- Keeps a long compression spring from buckling inside the hydraulic cylinder of a prosthetic knee.
- Datum: the cylinder's inner floor, on its axis; heights run upward.
- The floor has a central 3 mm hole, 3 mm deep before it opens into an oil space. Six oil holes round it begin at a radius of 5.65 mm and must stay open.
- Spring: 11.6 mm outside, 8.4 mm inside, its lower end 1 mm above the floor, pushing with 45 to 102 N.
- A hollow rod with a 12 mm bore slides over the spring. Its lower end is 42.5 mm above the floor when the knee is straight and 2 mm above it at full bend. The piston's opening, 12.2 mm wide, comes down to 0.5 mm.
- The spring needs support over its whole length in every position.
- It runs in hydraulic oil. 1,500 a year.

Inside the rod, the 12 mm bore already supports the spring. The bare length is below the rod's end, up to 42.5 mm when the knee is straight. A stem through the coils covers it, and I make it 55 mm long so that it overlaps the rod by 12.5 mm.

Acetal suits the job: it slides on spring wire without scoring it and lives in oil. At this size it is simply turned from bar. The stem is 7.5 mm thick, which leaves 0.45 mm to the coils on each side. Its last 4 mm taper to 5.5 mm, so the spring drops over it easily.

The foot is a flange 1 mm thick and 11.2 mm across. It carries the spring, ends just short of the oil holes and passes into the piston's opening at full bend. A 3.08 mm spigot presses into the 3 mm hole and needs no other fixing.

The model, in CadQuery:

```python
"""Spring guide. It reaches into the rod's bore, so the compression spring is guided all along."""

import cadquery as cq

SLEEVE_FLOOR = 4.5
PLENUM = (16.4, 1.5)
GUIDE_D, GUIDE_LENGTH, GUIDE_FLANGE, GUIDE_SPIGOT_D = 7.5, 55, (11.2, 1), 3

GUIDE_PROFILE = [(GUIDE_SPIGOT_D / 2 - 0.2, PLENUM[1] - SLEEVE_FLOOR), (GUIDE_SPIGOT_D / 2 + 0.04, PLENUM[1] - SLEEVE_FLOOR + 0.3), (GUIDE_SPIGOT_D / 2 + 0.04, 0), (GUIDE_FLANGE[0] / 2, 0),
                 (GUIDE_FLANGE[0] / 2, GUIDE_FLANGE[1]), (GUIDE_D / 2, GUIDE_FLANGE[1]), (GUIDE_D / 2, GUIDE_LENGTH - 4), (GUIDE_D / 2 - 1, GUIDE_LENGTH)]

result = (
    cq.Workplane("XZ")
    .polyline([*GUIDE_PROFILE, (0, GUIDE_PROFILE[-1][1]), (0, GUIDE_PROFILE[0][1])])
    .close()
    .revolve(360, (0, 0), (0, 1))
)
```
